We need a slim mast that lifts a satellite receiver above a drone's canopy and power wiring. Datum is its lower end. The foot has a 6.1 mm bore, 20 mm deep, with an M3 set screw 4 mm above the datum. The receiver's platform has the same bore, 8 mm deep; its floor lies at 118 mm and its M3 set screw at 113 mm. Both screws come from the same side.

The mast is pulled out of the foot whenever the canopy is removed, and the receiver must then point the same way as before. Receiver and platform weigh about 45 g, and a hard landing shakes them sideways with some 4 N at 128 mm. Hands and twigs will also catch it. It lives in spray and sun. Make it for 400 a year.

A 6 mm rod, sawn to 118 mm, slides into both bores with 0.1 mm of play. The landing bends it at the foot's mouth with 4 N x 108 mm, which over 21 mm³ is only 20 MPa.

Knocks from hands are less predictable, so the rod is 7075-T6. It springs back from about twice the force that would bend 6061, and so short a piece costs little more. Clear anodising protects it.

The heading comes from two milled flats on the same side, centred at 4 and 113 mm. Each is 0.5 mm deep and 5 mm long, and the set screws bear on them. On a plain rod the receiver would have to be aimed again after every service, and the screw's mark would jam the rod in its bore.

CAD program (CadQuery, mm):

```python
"""Mast."""

import cadquery as cq

ARM_Z = 506
ROOT_SIZE = 46
ROOF_Z = ARM_Z + ROOT_SIZE / 2
MAST_D = 6
MAST_FOOT_H = 26
MAST_GRIP = 20
MAST_SCREW_Z = 10
MAST_TOP = 653
MAST_FLAT = 2.5
MAST_FLAT_L = 5
SEAT_SCREW_Z = -5
MAST_Z = ROOF_Z + MAST_FOOT_H - MAST_GRIP
MAST_SCREWS = (ROOF_Z + MAST_SCREW_Z, MAST_TOP + SEAT_SCREW_Z)

mast = cq.Workplane("XY").circle(MAST_D / 2).extrude(MAST_TOP - MAST_Z)

# flats for the set screws
flats = (
    cq.Workplane("XY")
    .pushPoints([(MAST_FLAT, 0, z - MAST_Z) for z in MAST_SCREWS])
    .box(MAST_D, MAST_D, MAST_FLAT_L, centered=(False, True, True))
)

result = mast.cut(flats)
```
